- Spreads the pressure of four screws over the hub of a carbon propeller on a petrol engine.
- Propeller hub: 48 diameter, 18 thick.
- Centre pilot on the crankshaft: 10 diameter, standing 4 out of the propeller's hub.
- Screws: M5 × 35 cap screws with heads of 8.5, on a circle of 29, equally spaced. The crankshaft's threads are 14 deep.
- Engine torque: 4 N m lasting, 5.5 N m peak, at up to 7,500 rpm, with the shaking of a twin two-stroke.
- Outdoors, rain and exhaust film.
- One per aircraft, 40 a year.

Four screw heads alone would press on about 130 mm² of laminate. A disc of 44 mm spreads this over about 1,300 mm², ten times as much, and stays inside the hub's 48 mm.

It is a flat part with round holes, so it is cut by laser from 4 mm 7075-T6 sheet, tumbled to take off the burrs and painted, but for a circle of 10 mm round each screw hole on the face that lies under the heads. Paint there would creep and let the screws go slack. The other face presses only a tenth as hard and is painted all over, since bare aluminium corrodes against carbon in the rain. At 4 mm it ends flush with the pilot, and a 35 mm screw still has 35 − 18 − 4 = 13 mm in the crankshaft, short of the thread's end.

The middle hole is 10.4 mm, loose on the pilot, because only the propeller needs centring there. The screw holes are 5.5 mm and leave 4.7 mm of metal to the rim. Hole pattern and outline are symmetrical, so it fits at any quarter turn, and the bare circles show which face goes under the heads. Its play on the pilot lets it lie 0.2 mm off centre, where its 15 g pull with about 2 N at 7,500 rpm, little beside the engine's own shaking.

The part in CadQuery (millimetres):

```python
"""Pusher washer."""

import math
import cadquery as cq

CLEAR = {2.2: 2.5, 2.9: 3.2, 3: 3.4, 4: 4.5, 5: 5.5, 6: 6.6}  # clearance holes
HUB_D = 44
HUB_PCD = 29
HUB_PILOT = 10
PUSHER_WASHER_T = 4


def polar(radius, angle):
    return radius * math.cos(math.radians(angle)), radius * math.sin(math.radians(angle))


def bolt_circle(diameter):
    return [polar(diameter / 2, 45 + 90 * k) for k in range(4)]


d = HUB_D
thick = PUSHER_WASHER_T
pilot = HUB_PILOT
pcd = HUB_PCD
bolt = 5

result = (
    cq.Workplane("XY")
    .circle(d / 2)
    .circle((pilot + 0.4) / 2)
    .pushPoints(bolt_circle(pcd))
    .circle(CLEAR[bolt] / 2)
    .extrude(thick)
)
```
